- Lever on a foam control surface of a small aircraft; a pushrod moves it.
- One design serves all four surfaces: 8,000 a year.
- Datum: middle of its seat on the foam; forward is toward the hinge; mm.
- The pushrod's swivel has a 2.0 stem and needs its hole 17 forward and 12 above the seat, which puts it over the hinge. Between shoulder and clip the stem takes 2.2.
- The rod runs 3.4 to the side of the hole's middle.
- Below the seat: 5.5 of foam, then a backing plate 1.5 thick with a slot 2.2 x 8.1, long side fore and aft.
- The foam has a slot 2.4 wide for what passes through; foot and plate are glued to the foam.
- Largest rod force: 28 N, push or pull. It comes at full down elevator, where the rod stands 26° to the seat and a push also lifts the lever.

A push of 28 N at 26°, 12 mm above the seat's middle and 17 mm forward of it, tries to tip the lever with 28 × (12 cos 26° + 17 sin 26°), or about 511 N mm, and foam alone would tear. The horn therefore grips the foam between its own 10 x 16 mm foot and the backing plate.

A solid tongue, 2 x 8 mm, passes through both slots and stands 4.5 mm out behind the plate. There a heated tool melts its end into a head 4.2 x 10.1 mm and about 1.6 mm thick, which overlaps the plate's slot by 1 mm all round. About the foot's far edge, 8 mm behind the middle, the moment is 609 N mm. If the head's front rim, 12 mm from that edge, takes the whole of it, the rim carries 51 N: it bears on 4.2 mm² at about 12 MPa and bends at about 16 MPa. This pull lies 4.6 mm off the tongue's middle, so the tongue reaches about 14 MPa. Moist PA6 yields near 45 MPa, which leaves room for a head weaker than moulded stock.

Two sprung prongs with 0.5 mm barbs would fit the same slots and need no heat. But at 2 mm wide and 1.3 mm thick they would reach about 103 MPa, over twice what moist PA6 stands. Thicker prongs would still leave the barbs bearing at about 56 MPa, since the slot sets their width.

PA6 melts near 220 °C, far above what the foam stands. So a steel guard with an opening for the head holds the plate down and keeps the tool's heat off the foam. The horns are headed dry, fresh from their sealed bag, because moist PA6 bubbles as it melts. The tool's heat and time are still to be set on scrap surfaces.

The blade is 2 mm thick to suit the stem and leans forward from the foot to the hole, which is 2.2 mm wide in a 6.2 mm eye. Blade, eye and tongue share one flat profile, so the mould parts in the blade's middle plane and needs no slides.

The model, in FreeCAD:

```python
"""Horn. Its hole lies over the hinge line; its tongue passes through the surface and the backing plate, and its end is melted into a head."""

import math
import FreeCAD as App
import Part
from FreeCAD import Vector

HORN_SEAT, HORN_HEIGHT, HORN_THICK, HORN_FOOT, HORN_TONGUE = 17, 12, 2, (10, 16, 1.5), (8, 11.5)
LEAD_IN = 0.4  # chamfer where the tongue enters the backing plate
STOPPER_STEM = 2


def oblong(u0, u1, v0, v1):
    return [(u0, v0), (u1, v0), (u1, v1), (u0, v1)]


def outline(corners, z):
    """A closed wire at height z."""
    points = [Vector(u, v, z) for u, v in corners]
    return Part.makePolygon(points + points[:1])


def plate(corners):
    return Part.Face(outline(corners, -HORN_THICK / 2)).extrude(Vector(0, 0, HORN_THICK))


def disc(centre, radius):
    return Part.makeCylinder(radius, HORN_THICK, Vector(centre[0], centre[1], -HORN_THICK / 2))


(wide, long, thick), (tongue, deep), eye = HORN_FOOT, HORN_TONGUE, (-HORN_SEAT, HORN_HEIGHT)

# Drawn in side view, with the width along z
horn = plate([(1 - long / 2, 0.5), (long / 2 - 1, 0.5), (long / 2 - 1, 2.5), (eye[0] + 1, eye[1] + 2.8), (eye[0] - 1.9, eye[1] - 2.3), (1 - long / 2, 2.5)])
horn = horn.fuse(disc(eye, 3.1))
horn = horn.cut(disc(eye, STOPPER_STEM / 2 + 0.1))

# The tongue, with 4.5 behind the backing plate to form its head
stem = plate([(-tongue / 2, 1), (-tongue / 2, LEAD_IN - deep), (LEAD_IN - tongue / 2, -deep), (tongue / 2 - LEAD_IN, -deep), (tongue / 2, LEAD_IN - deep), (tongue / 2, 1)])

# The foot narrows by 0.6 degrees from the middle to both ends
inset = wide / 2 * math.tan(math.radians(0.6))
middle = oblong(-long / 2, long / 2, 0, thick)
end = oblong(inset - long / 2, long / 2 - inset, inset, thick - inset)
foot = Part.makeLoft([outline(end, -wide / 2), outline(middle, 0), outline(end, wide / 2)], True, True)

result = horn.multiFuse([stem, foot]).removeSplitter()
# Stand it up: x to y, y to z, z to x
result.Placement = App.Placement(Vector(0, 0, 0), App.Rotation(Vector(1, 1, 1), 120))
Part.show(result)
```
